The front housing of a server's drive tray carries a lever, a release button and the screws that hold the rest of the tray, 200,000 a year, in UL 94 V-0 plastic if plastic is used. Measured from the front face, midway through its thickness and level with the middle of the drive's width (y across, z back), the lever, 11.1 wide, turns on a 3 mm pin at y 28, z 6.8, which bears 160 N, and must stop at 55° open; one leg of its spring, of 0.5 wire, bears on the housing at x 1.8, y 21.6, z 14; the button, 5.6 wide at its hub, rocks 8.5° on a 2 × 10 pin at y −14.5, z 16, against a coil spring 4.2 across at y −29.5; and six 2.2 screws enter the back face, z 26.25, at x ±3.5 and y −29.5, −1.7 and 29.5. Two light guides, 1.5 × 1.8, must show at x ±1.5, y −36.5, cooling air must pass from front to back, a sprung sheet needs 1.6 mm either side behind z 12.5, and the bay allows 16.5 in x and y from −39.2 to 37.5.

Many bosses, bearings and stops in one piece call for a moulding, in PC-ABS V0. The front is 15 thick; behind a ledge at z 12.5 it narrows to 11.6, which leaves the sheet its room.

The pivot pin bears on 1.1 mm in each cheek, because both its ends are sunk in counterbores: 160 / (2 × 1.1 × 3) = 24 MPa, under half of yield. Side cores form the pin holes.

A beam 2.5 wide crosses behind the lever and stops it at 55°. A post inside the button's spring ends the button's stroke, so the finger's force goes into solid plastic and not into the coil.

The screws form their thread in 1.8 pilots. Their bosses stand in three pairs, and the air passes between the pairs. The light guides enter a pocket from behind, where a ridge between the two windows parts their ends.

The part in CadQuery (millimetres):

```python
"""Bezel."""

from math import cos, radians, sin, tan

import cadquery as cq

PLAY = 0.1
DRAFT = 0.5
SHUT_OFF = 3
ARM_Y = 35.1
DECK = 26.25
FRAME_T = 0.4
SCREW_X, SCREW_Y = 3.5, (-29.5, -1.7, 29.5)
SCREWS = [(side * SCREW_X, y) for y in SCREW_Y for side in (-1, 1)]
PILOT_D = 1.8
RAIL_Y = ARM_Y + FRAME_T
RELIEF = 0.6
FINGERS, FINGER_PITCH, FINGER_W = 12, 5.9, 2.9
ROW_HALF = ((FINGERS - 1) * FINGER_PITCH + FINGER_W) / 2
PIPE_W = 1.5
PIPE_T = 1.8
PIPE_X = 1.5
PIPE_Y = -RAIL_Y - PLAY - PIPE_T / 2
BEZEL_HALF, BEZEL_Y, LEDGE = 7.5, (-38.7, 35.3), 12.5
CHEEK_R, SCOOP = 4.6, [(22, 3.5, 4), (-3, 3.3, 60), (-14.5, 2.2, 2), (-17, 0)]  # y, z
BLOCK_HALF, BLOCK_TOP = 5, 15
WALL, ROOF, CHEEK_IN, ROOM_END = 1.3, 11, 5.75, -34.1
NECK_HALF, NECK_END = 5.8, -36.2
NECK_IN = NECK_HALF - WALL
POCKET_HALF, POCKET_Y, RIDGE_H = 2.7, (-37.8, -35.2), 1.5
BOSS_W, BOSS_Z, BEAM_Z = 4.4, 20.5, 13.3
LEG_SLOT_W, LEG_SLIT, LEG_SEAT = 1.2, (-0.4, 4.5), (1.8, 0.7)  # x and depth of two slots in the beam, for the lever's spring
PIVOT_Y = 28
PIVOT_Z = 6.8
OPEN = 55
PLATE = 2
PLATE_TOP = PLATE - PIVOT_Z
STOP_Y = -4
BEAM_W = 2.5
PIN_HEAD_BORE = 5.2
PIN_SEAT = 6.9
PIN_BORE = 3.1
ROCK_Y, ROCK_Z, PRESS = -14.5, 16, 8.5
ROCK_PIN_BORE = 2.1
ROCKER_HALF = 2.8
SHELF_Z = -6
SPIGOT_D, SPIGOT_H = 3, 1.6
COIL_Z = ROCK_Z + SHELF_Z
COIL_L = BOSS_Z - COIL_Z


def both(half, centre=0):
    return centre - half, centre + half


def lean(height, angle=DRAFT):
    return height * tan(radians(angle))


def turned(u, v, angle):
    """A point given from the pivot, turned about it."""
    a = radians(angle)
    return PIVOT_Y + u * cos(a) - v * sin(a), PIVOT_Z + u * sin(a) + v * cos(a)


def block(u, v, z, height, taper=DRAFT, radius=0):
    """A drafted block that starts at z from the rectangle between two pairs of limits."""
    ends = []
    for rise in (0, height):
        inset = lean(abs(rise), taper)
        end = cq.Sketch().rect(abs(u[1] - u[0]) - 2 * inset, abs(v[1] - v[0]) - 2 * inset)
        if radius:
            end = end.vertices().fillet(radius - inset).reset()
        ends.append(end.moved(cq.Location(cq.Vector(0, 0, rise))))
    return cq.Workplane("XY", origin=(sum(u) / 2, sum(v) / 2, z)).placeSketch(*ends).loft()


def bezel_room():
    """The room for lever and button, open to the front and to the pivot end, with coring beside the pipe's pocket."""
    return (
        block(both(CHEEK_IN), (BEZEL_Y[0] + WALL, BEZEL_Y[1] + 1), ROOF, -ROOF - 1, -DRAFT, 0.4)
        .cut(block(both(POCKET_HALF + 1), (BEZEL_Y[0], ROOM_END), ROOF, -ROOF - 1, DRAFT, 0.4))
        .union(block(both(NECK_IN), (ROOM_END, BEZEL_Y[1] + 1), ROOF, BOSS_Z - ROOF))
    )


def pipe_pocket():
    """The pocket that the light pipe reaches down, and its two windows in the front face, with a ridge that parts the prongs."""
    pocket = block(both(POCKET_HALF), POCKET_Y, DECK, WALL - DECK)
    for side in (-1, 1):
        pocket = pocket.union(
            block(both(PIPE_W / 2 + PLAY, side * PIPE_X), both(PIPE_T / 2 + PLAY, PIPE_Y), 0, WALL, -2)
        )
    foot = PIPE_X - PIPE_W / 2 - PLAY - lean(WALL, 2)
    ridge = (
        cq.Workplane("XZ", origin=(0, PIPE_Y + PIPE_T, 0))
        .polyline([(foot, WALL), (0.2, WALL + RIDGE_H), (-0.2, WALL + RIDGE_H), (-foot, WALL)])
        .close()
        .extrude(2 * PIPE_T)
    )
    return pocket.cut(ridge)


def pin_bores():
    """Sketches the bores of both pins."""
    return (
        cq.Sketch()
        .push([(PIVOT_Y, PIVOT_Z)])
        .circle(PIN_BORE / 2)
        .reset()
        .push([(ROCK_Y, ROCK_Z)])
        .circle(ROCK_PIN_BORE / 2)
        .reset()
    )


stop = [turned(along, PLATE_TOP, OPEN) for along in (10, 1.5)]
flank = turned(0, -CHEEK_R, -40)

neck = (
    cq.Workplane("XY", origin=(0, (NECK_END + BEZEL_Y[1]) / 2, LEDGE))
    .rect(2 * NECK_HALF, BEZEL_Y[1] - NECK_END)
    .extrude(DECK - LEDGE, taper=DRAFT)
    .faces(">Z")
    .edges(">X or <X")
    .chamfer(0.4)
)
bezel = (
    block(both(BEZEL_HALF), BEZEL_Y, LEDGE, -LEDGE, DRAFT, 0.4)
    .union(neck)
    .union(block(both(BLOCK_HALF), (BEZEL_Y[0], ROOM_END), LEDGE, BLOCK_TOP - LEDGE))
)

# the cheeks' front edge: a seat for the open lever's pad, a round about the pivot, and the finger scoop
edge = cq.Sketch().polygon(
    [
        (stop[0][0], -1),
        *stop,
        (PIVOT_Y, PIVOT_Z),
        flank,
        *[corner[:2] for corner in SCOOP],
        (SCOOP[-1][0], -1),
        (stop[0][0], -1),
    ]
)
for y, z, *radius in SCOOP:
    if radius:
        edge = edge.vertices(cq.selectors.NearestToPointSelector((y, z, 0))).fillet(radius[0]).reset()
edge = edge.push([(PIVOT_Y, PIVOT_Z)]).circle(CHEEK_R, mode="s").reset()
front = cq.Workplane("YZ", origin=(-BEZEL_HALF, 0, 0)).placeSketch(edge).extrude(2 * BEZEL_HALF)
end = (
    cq.Workplane("YZ", origin=(-BEZEL_HALF, 0, 0))
    .polyline([(BEZEL_Y[1], LEDGE), (BEZEL_Y[1], DECK), (BEZEL_Y[1] - lean(DECK - LEDGE, SHUT_OFF), DECK)])
    .close()
    .extrude(2 * BEZEL_HALF)
)
bezel = bezel.cut(front).cut(end).cut(bezel_room()).cut(pipe_pocket())

# air passages between three pairs of screw bosses
limits = [
    -ROW_HALF + RELIEF,
    *[limit for y in SCREW_Y for limit in both(BOSS_W / 2, y)],
    ROW_HALF - RELIEF,
]
for v in zip(limits[::2], limits[1::2]):
    bezel = bezel.cut(block(both(NECK_IN - lean(BOSS_Z - ROOF)), v, BOSS_Z, DECK - BOSS_Z, -DRAFT))
for y in SCREW_Y:
    bezel = bezel.cut(
        block(both(SCREW_X - BOSS_W / 2), both(BOSS_W / 2 + 0.5, y), BOSS_Z + WALL, DECK - BOSS_Z - WALL, -DRAFT)
    )
pilots = (
    cq.Workplane("XY", origin=(0, 0, DECK))
    .pushPoints(SCREWS)
    .circle(PILOT_D / 2)
    .extrude(BOSS_Z - DECK, taper=DRAFT)
)
bezel = bezel.cut(pilots)

# bearings of the button's pin, and the beam that stops the open lever and seats its spring
for side in (-1, 1):
    bezel = bezel.union(
        block(
            (side * (ROCKER_HALF + 0.15), side * (NECK_IN + 0.5)),
            both(BOSS_W / 2, ROCK_Y),
            BOSS_Z,
            BEAM_Z - BOSS_Z,
            DRAFT,
            0.4,
        )
    )
bezel = bezel.union(
    block(both(NECK_IN + 0.5), (PIVOT_Y + STOP_Y - BEAM_W, PIVOT_Y + STOP_Y), BOSS_Z, BEAM_Z - BOSS_Z)
)
# once the lever is pinned, its spring's leg is pushed through the slit and drops into the seat beside it
for x, depth in (LEG_SLIT, LEG_SEAT):
    bezel = bezel.cut(
        block(both(LEG_SLOT_W / 2, x), both(BEAM_W, PIVOT_Y + STOP_Y - BEAM_W / 2), BEAM_Z, depth)
    )

# a post guides the button's spring, and takes the finger's force at the end of the stroke
post = cq.Workplane(
    obj=cq.Solid.makeCone(
        SPIGOT_D / 2,
        SPIGOT_D / 2 - lean(COIL_L, SHUT_OFF),
        COIL_L,
        cq.Vector(0, SCREW_Y[0], BOSS_Z),
        cq.Vector(0, 0, -1),
    )
)
pressed = cq.Plane(
    origin=(0, ROCK_Y, ROCK_Z),
    xDir=(1, 0, 0),
    normal=(0, sin(radians(PRESS)), cos(radians(PRESS))),
)
below = cq.Workplane(pressed).workplane(offset=SHELF_Z + SPIGOT_H).rect(60, 60).extrude(-20)
bezel = bezel.union(post.cut(below))

bezel = bezel.cut(
    cq.Workplane("YZ", origin=(-BEZEL_HALF, 0, 0)).placeSketch(pin_bores()).extrude(2 * BEZEL_HALF)
)
for side in (-1, 1):
    bezel = bezel.cut(
        cq.Workplane("YZ", origin=(side * PIN_SEAT, 0, 0))
        .center(PIVOT_Y, PIVOT_Z)
        .circle(PIN_HEAD_BORE / 2)
        .extrude(side * WALL)
    )

result = bezel
```
